- Base of a 2 m target rail, between two end plates. Datum: x from the middle, y from the drive end, z from the floor's underside.
- A 12 kg carriage runs inside (x ±116) and reaches out sideways above z 85. The cover is 280 wide.
- Drive bearing: two M10, x ±45, y 98. Bridge: M6 at y 54 and 131, in the floor at x -124 and the front wall at z 62.
- Idler: two M8, x ±32, y 1950, sliding 14 mm.
- M4 in the floor: x 95, y 281.5, 341.5, 1755.5, 1815.5; x 0, y 350, 420.
- Electronics hood, 80 × 240, through the floor at x -88, y 655.
- Rear wall: window 130 × 42 at y 1135, z 49, M4 74 either side; M5 at y 1978, z 62; motor above z 34 up to y 165.
- Eight switch screws are reached through the front wall: z 50 at y 243, 357, 1717, 1831; z 40 at y 266, 380, 1740, 1854.
- Ten wire clips need 5 mm holes.
- Outdoors, wet. 200 a year.

The channel must carry the carriage over 2 m and give every unit its place, so one laser-cut blank of 2 mm S235 holds all the openings. Four bends make it 280 wide and 80 high, with 20 mm inward lips. The lips are bent before the walls.

The lips raise the second moment of area from about 0.48 to 0.75 million mm⁴. A 12.4 kg carriage at mid-span then bends the channel by 122 N × 2000³ / (48 E I) = 0.13 mm. They still leave 240 mm open for the trolley.

At the motor, wall and lip are cut down to 34 mm over 165 mm. The hood's opening is 80.6 × 240.6, and two of its edges locate the hood. The idler's holes are 23 mm slots for M8. Ten-millimetre holes in the front wall let a key reach the switch screws. Five 8 mm drains lie along the middle. The channel is powder coated after welding.

CAD program (CadQuery, mm):

```python
"""Channel."""

import math
import cadquery as cq

THIN = 2
CLEAR = {3: 3.4, 4: 4.5, 5: 5.5, 6: 6.6, 8: 9, 10: 11}  # ISO 273, medium
CLINCH_HOLE = {4: 5.4, 6: 8.7}
RAIL_L, RAIL_W = 2000, 280
CHANNEL_Z, CHANNEL_H, CHANNEL_LIP = 50, 80, 20
BAY_L, BAY_Z = 165, 84  # the rear wall is cut down round the motor
WINDOW_Y, WINDOW_Z, WINDOW_L, WINDOW_H = 1135, 99, 130, 42
DRAIN_D, DRAINS = 8, [(0, 300 + 350 * k) for k in range(5)]
TAB_HOLE_Y = 22
WALL_SCREW_Z = 112
CHAIN_08B = dict(pitch=12.7, roller=8.51, inner=7.75, outer=11.3, pin=4.45, width=17, plate=11.81, tooth=7.2)
LOOP_TEETH = 18
LONG_LINKS = 304


def centre_distance(chain, teeth_1, teeth_2, links):
    free = links - (teeth_1 + teeth_2) / 2
    return chain["pitch"] / 4 * (free + math.sqrt(free ** 2 - 2 * ((teeth_2 - teeth_1) / math.pi) ** 2))


DRIVE_Y = 98
IDLER_Y = DRIVE_Y + centre_distance(CHAIN_08B, LOOP_TEETH, LOOP_TEETH, LONG_LINKS)
UNIT_BOLTS = 90
BRIDGE_SCREW_Y, BRIDGE_FOOT_X, BRIDGE_SCREW_Z = (54, 131), -124, 112
SLIDE_BOLTS = [(-32, 36), (32, 36)]
SLIDE_SLOT = 23
CARRIAGE_Y = 262
TRAVEL = (0, 1600)
CAM_Z = 110
CAM_FLAT = 128
SWITCH_HOLES = [(-11.1, 5.15), (11.1, -5.15)]
LEVER_AT = (-11.5, 8.2)
LEVER_L = 25
LEVER_ROLLER = 4.8
LEVER_OFFSET = 3.6
LEVER_TILT = 6.9
LEVER_PRESSED = 5.5
SWITCH_X, SWITCH_STEP, RUN_OUT = 108, 114, 70  # an overtravel switch is pressed RUN_OUT before its buffer
SWITCH_PAIRS_Y = [CARRIAGE_Y + limit + inward * (RUN_OUT + (SWITCH_STEP - CAM_FLAT) / 2) - LEVER_AT[0] - LEVER_L for limit, inward in zip(TRAVEL, (1, -1))]
KEY_HOLE = 10
LEVER_ANGLE = math.radians(LEVER_TILT - LEVER_PRESSED)
SWITCH_Z = CAM_Z - LEVER_ROLLER / 2 - LEVER_AT[1] - (LEVER_L * math.sin(LEVER_ANGLE) + LEVER_OFFSET * math.cos(LEVER_ANGLE))
SWITCH_SCREWS = [(end * SWITCH_STEP / 2 + y, SWITCH_Z + z) for end in (-1, 1) for y, z in SWITCH_HOLES]
BRACKET_SCREWS = [(-13, -30), (-13, 30)]
PANEL_SCREWS = (-74, 74)
BOX_X = -88
BOX_Y = 655
BOX_W = 80
BOX_L = 240
BOX_SEAM = 0.3
RECEIVER_Y = 385
RECEIVER_SCREWS = (-35, 35)
CLIP_HOLE = 5
MOTOR_LANE = -110
SWITCH_LANE = 113
NEAR_CROSSING = 442
FAR_CROSSING = 798
CLIPS = [(MOTOR_LANE, 270, 0), (MOTOR_LANE, 420, 0), (BOX_X, 485, 0), (40, NEAR_CROSSING, 90), (-40, NEAR_CROSSING, 90), (15, FAR_CROSSING, 90),
         *[(SWITCH_LANE, 870 + 270 * k, 0) for k in range(4)]]  # x, y, turn


def circles(plane, diameter, centres):
    return cq.Workplane(plane).pushPoints(centres).circle(diameter / 2).extrude(THIN)


half = RAIL_W / 2
floor = cq.Plane.named("XY")
rear_wall = cq.Plane.named("YZ", origin=(-half, 0, 0))
front_wall = cq.Plane.named("YZ", origin=(half - THIN, 0, 0))
floor_holes = [
    (CLEAR[10], [(side * UNIT_BOLTS / 2, DRIVE_Y) for side in (-1, 1)]),
    (CLINCH_HOLE[6], [(BRIDGE_FOOT_X, y) for y in BRIDGE_SCREW_Y]),
    (CLINCH_HOLE[4], [(SWITCH_X + x, pair + y) for pair in SWITCH_PAIRS_Y for x, y in BRACKET_SCREWS] + [(0, RECEIVER_Y + y) for y in RECEIVER_SCREWS]),
    (CLIP_HOLE, [clip[:2] for clip in CLIPS]),
    (DRAIN_D, DRAINS)]

channel = (
    cq.Workplane("XY")
    .box(RAIL_W, RAIL_L, CHANNEL_H, centered=(True, False, False))
    .edges("|Y").fillet(2 * THIN)
    .faces("<Y or >Y").shell(-THIN)
)
mouth = (
    cq.Workplane("XY", origin=(0, 0, CHANNEL_H - THIN))
    .box(RAIL_W - 2 * CHANNEL_LIP, RAIL_L, THIN, centered=(True, False, False))
)
bay = (
    cq.Workplane("XY", origin=(-half, 0, BAY_Z - CHANNEL_Z))
    .box(CHANNEL_LIP, BAY_L, CHANNEL_H - (BAY_Z - CHANNEL_Z), centered=False)
    .edges("|X and >Y and <Z").fillet(6)
)
window = (
    cq.Workplane("YZ", origin=(-half, WINDOW_Y, WINDOW_Z - CHANNEL_Z))
    .rect(WINDOW_L, WINDOW_H).extrude(THIN)
    .edges("|X").fillet(2)
)
slide_slots = (
    cq.Workplane("XY")
    .pushPoints([(x, IDLER_Y + y) for x, y in SLIDE_BOLTS])
    .slot2D(SLIDE_SLOT, CLEAR[8], 90).extrude(THIN)
)
hood_opening = (
    cq.Workplane("XY", origin=(BOX_X + BOX_SEAM, BOX_Y + BOX_SEAM, 0))
    .rect(BOX_W + 2 * BOX_SEAM, BOX_L + 2 * BOX_SEAM).extrude(THIN)
    .edges("|Z").fillet(1)
)  # two edges locate the hood

channel = (
    channel.cut(mouth)
    .cut(bay)
    .cut(window)
    .cut(circles(rear_wall, CLEAR[4], [(WINDOW_Y + y, WINDOW_Z - CHANNEL_Z) for y in PANEL_SCREWS]))
    .cut(circles(front_wall, CLINCH_HOLE[6], [(y, BRIDGE_SCREW_Z - CHANNEL_Z) for y in BRIDGE_SCREW_Y]))
    .cut(slide_slots)
    .cut(circles(rear_wall, CLEAR[5], [(RAIL_L - TAB_HOLE_Y, WALL_SCREW_Z - CHANNEL_Z)]))
    .cut(circles(front_wall, KEY_HOLE, [(pair + y, z - CHANNEL_Z) for pair in SWITCH_PAIRS_Y for y, z in SWITCH_SCREWS]))
    .cut(hood_opening)
)
for diameter, centres in floor_holes:
    channel = channel.cut(circles(floor, diameter, centres))

result = channel
```
